- Closes the left side of a robot's shoulder over a running belt drive. IP67, coolant splash, 5 to 40 °C.
- Datum: the shoulder axis, x forward, z up, on the casting's flat side face.
- Outline of that face: R68.5 round the datum; rear R137 about (22, −79); hollow front R60 about (78, −110); straight foot at z = −141 with R5 corners centred at x = −115 and 13.
- Below the foot the casting's round disc juts out from that face by up to 31 mm, its top no higher than z = −142.
- M4 threads at (−112, −136.5), (−102.7, −34.3), (−47.2, 43.3), (29.8, 56.6), (63, −11.4), (24.5, −74), (11, −136.5).
- A 1.5 mm foam gasket lies 1.2 to 8.5 mm inside the outline, and inside each screw. It seals when squeezed to 1 mm.
- The drive stands up to 12 mm proud of the face: a pulley at the datum and a motor shaft at (−74, −100).
- No load but the gasket's push. 500 a year.

The cover is a curved shell with a sealing rim and seven screw seats. Injection moulding gives all of that in one shot, in colour and without paint. Thermoforming would leave no lip or inner walls. PC-ABS is tough enough for a large thin shell.

A lip 1 mm high runs round the edge and stands on the casting, so the foam is always squeezed to 1 mm. The wall is 3 mm and grows to 4.5 mm at the rim, to press the gasket on a wide face. Along the foot it is 4.5 mm right up to the crown: that side stands almost upright, and would lock on the mould's core if it thinned.

Shouldered screws stop with their heads 4 mm above the casting. The plastic under each head is 3 mm thick and bears only the foam's push. The heads sit in scallops that open to the edge.

The sides lean inward from a short skirt, so the shell leaves its mould straight. The crown rises about 29 mm above the face, well clear of the 12 mm drive. Inside, a 1.5 mm cove rounds the corner between sides and crown.

The model, in CadQuery:

```python
"""Left shoulder cover. The origin is on the robot's upright base axis J1, at the floor; x forward, y left, z up. The brief's datum lies at (50, 80, 345)."""

import math
import cadquery as cq

J2_X, J2_Z = 50, 345  # shoulder axis, ahead of J1 and above the floor
FOAM_GAP = 1
COVER_LIP = 1
COVER_SEAT = 4  # casting to the heads of the cover screws; their shoulders land on the casting, so the plastic bears the foam's push only
SCREW_M, SCREW_HOLE = 4, 5.5  # a screw with a plain shoulder, 1 mm thicker than its thread and as long as its grip


def polar(radius, degrees, centre=(0, 0)):
    return centre[0] + radius * math.cos(math.radians(degrees)), centre[1] + radius * math.sin(math.radians(degrees))


def arcs(circles, inset=0):
    """An outline is a band drawn anticlockwise round circles (x, y, r), hollow where r is negative: its arcs as centre, radius, start, sweep."""
    normals = [math.degrees(math.atan2(b[1] - a[1], b[0] - a[0]) - math.acos((a[2] - b[2]) / math.dist(a[:2], b[:2])))
               for a, b in zip(circles, circles[1:] + circles[:1])]
    found = []
    for (x, y, r), start, end in zip(circles, normals[-1:] + normals, normals):
        sweep = (end - start) % 360 if r > 0 else -((start - end) % 360)
        radius = max(r - inset, 1) if r > 0 else r - inset
        shift = (r - inset - radius) / math.cos(math.radians(sweep / 2))
        found.append((polar(shift, start + sweep / 2, (x, y)), radius, start, sweep))
    return found


def outline(height, circles, inset=0):
    """An outline in side view, at a height out from the robot's middle plane."""
    bows = [[polar(r, start + sweep * part, centre) for part in (0, 0.5, 1)] for centre, r, start, sweep in arcs(circles, inset)]
    path = cq.Workplane("XZ", origin=(0, -height, 0)).moveTo(*bows[0][0])
    for a, b in zip(bows, bows[1:] + bows[:1]):
        path = path.threePointArc(a[1], a[2]).lineTo(*b[0])
    return path.wire().val()


def on_rim(circles, inset, spots):
    """The points of an inset outline that lie nearest to the spots."""
    bows = arcs(circles, inset)
    found = []
    for x, y in spots:
        near = []
        for (centre, r, start, sweep), (next_centre, next_r, next_start, _) in zip(bows, bows[1:] + bows[:1]):
            angle = math.degrees(math.atan2(y - centre[1], x - centre[0])) + (180 if r < 0 else 0)
            turn = (angle - start) % 360 if sweep > 0 else -((start - angle) % 360)
            if abs(turn) <= abs(sweep):
                near.append(polar(r, start + turn, centre))
            a, b = polar(r, start + sweep, centre), polar(next_r, next_start, next_centre)
            dx, dy = b[0] - a[0], b[1] - a[1]
            part = min(max(((x - a[0]) * dx + (y - a[1]) * dy) / (dx ** 2 + dy ** 2), 0), 1)
            near.append((a[0] + part * dx, a[1] + part * dy))
        u, v = min(near, key=lambda point: math.dist(point, (x, y)))
        found.append((round(u, 1), round(v, 1)))
    return found


def lofted(levels):
    """A solid through outlines, each given as height, circles, inset."""
    return cq.Solid.makeLoft([outline(*level) for level in levels], True)


def rod(x, z, y, diameter, length, flare):
    """A round tool that starts y out from the middle plane and widens outward."""
    return cq.Solid.makeCone(diameter / 2, diameter / 2 + flare * length, length, cq.Vector(x, -y, z), cq.Vector(0, -1, 0))


def crown(rows, drop=0):
    """All that lies under a cover's outer face; rows give z and the (x, height) points across, with a crease at the middle one."""
    wires = []
    for z, *points in rows:
        top = [(x, drop - height) for x, height in points]
        wires.append(cq.Workplane("XY", origin=(0, 0, z)).spline(top[:3]).spline(top[2:])
                     .lineTo(top[-1][0], -40).lineTo(top[0][0], -40).close().val())
    return cq.Solid.makeLoft(wires)


DISC_TOP = 202
CHEEK_R = 68.5
CHEEK_SEAM = 80


def cheek(foot=DISC_TOP + 2, r=5):
    """Side outline of the shoulder's cheeks and covers."""
    return [(r - 70, foot + r, r), (68 - r, foot + r, r), (128, 235, -60), (J2_X, J2_Z, CHEEK_R), (72, 266, 137)]


CHEEK_SCREWS = on_rim(cheek(), 4.5, [(-62, 209), (-48, 309), (2, 389), (79, 400), (111, 334), (73, 272), (61, 209)])
COVER_WALL, COVER_RIM = 3, 1.5  # the wall, and what it gains toward the rim to press the gasket on a wide face
COVER_COVE, COVE_CORNERS = 1.5, (8, 19)  # inside, where the sides meet the crown; the shoulder cover's lower corners there, at the rim and at the top
SHOULDER_CROWN = [(196, (-82, 78), (-28, 106), (18, 108), (50, 98), (82, 78)), (233, (-80, 82), (-26, 106), (23, 108), (50, 96), (82, 80)),
                  (266, (-78, 84), (-20, 105), (37, 107), (60, 95), (88, 81)), (296, (-74, 85), (-8, 104), (58, 105), (80, 94), (108, 83)),
                  (324, (-64, 86), (10, 104), (85, 101), (102, 93), (126, 84)), (352, (-50, 86), (35, 104), (120, 91), (130, 87), (142, 81)),
                  (385, (-28, 86), (48, 101), (128, 88), (137, 84), (147, 79)), (420, (-8, 86), (52, 95), (128, 84), (137, 80), (147, 75))]
SHOULDER_DIMPLES = [(-8, 274, 105), (16, 275, 106.7)]


def cover_sides(seam, circles, skirt, height, lean, wall, top):
    """A side cover stands upright for its skirt and then leans in."""
    rim, gain = seam + FOAM_GAP, COVER_RIM * bool(wall)
    return lofted([(rim - bool(wall), circles, wall + gain), (rim + skirt + gain * (height - skirt) / lean, circles, wall + 1.07 * gain + 0.1),
                   (rim + height, top, wall + lean)])


def shoulder_cover_body(wall=0):
    rim, top = (cheek(r=COVE_CORNERS[0]), cheek(DISC_TOP - 10 + COVER_RIM, COVE_CORNERS[1])) if wall else (cheek(), cheek(DISC_TOP - 10))
    body = cq.Workplane(obj=cover_sides(CHEEK_SEAM, rim, 3, 33, 13, wall, top)).intersect(cq.Workplane(obj=crown(SHOULDER_CROWN, wall)))
    if wall:
        # the border of the crown's two faces, without the crease between them
        faces = [face for face in body.faces().vals() if face.normalAt().y < -0.7]
        edges = [edge for face in faces for edge in face.Edges()]
        border = [edge for edge in edges if sum(edge.isSame(other) for other in edges) == 1]
        body = body.newObject(border).fillet(COVER_COVE)
    return body


def screw_wells(screws, rim):
    """The scallops in which a cover's screws sit, open to the rim, and the walls that stand round them inside."""
    head, wells, walls = SCREW_M + 0.5, [], []
    for (x, z), (u, v) in zip(screws, on_rim(rim, -6, screws)):
        scallop = [(x, z, head), (u, v, head + 4)]
        wells += [rod(x, z, CHEEK_SEAM, SCREW_HOLE, COVER_SEAT + 1, 0.025),
                  lofted([(CHEEK_SEAM + COVER_SEAT, scallop, 0), (CHEEK_SEAM + 60, scallop, -1.2)])]
        walls.append(lofted([(CHEEK_SEAM - 1, scallop, -2.2), (CHEEK_SEAM + 60, scallop, -3.6)]))
    return wells, walls


def dimples(spots):
    return [rod(x, z, y, 7, 6, 0.2) for x, z, y in spots]


def cover_lip(rim):
    """It stands on the casting round the gasket, and so sets the squeeze."""
    outer, inner = (lofted([(CHEEK_SEAM, rim, foot), (CHEEK_SEAM + FOAM_GAP, rim, top)])
                    for foot, top in ((0.1, 0.04), (COVER_LIP - 0.06, COVER_LIP)))
    return cq.Workplane(obj=outer).cut(cq.Workplane(obj=inner))


wells, walls = screw_wells(CHEEK_SCREWS, cheek())

room = shoulder_cover_body(COVER_WALL)
for tool in walls:
    room = room.cut(cq.Workplane(obj=tool))

shell = shoulder_cover_body().cut(room)
for tool in wells + dimples(SHOULDER_DIMPLES):
    shell = shell.cut(cq.Workplane(obj=tool))

# the left side mirrors the right one
result = shell.union(cover_lip(cheek())).mirror("XZ")
```
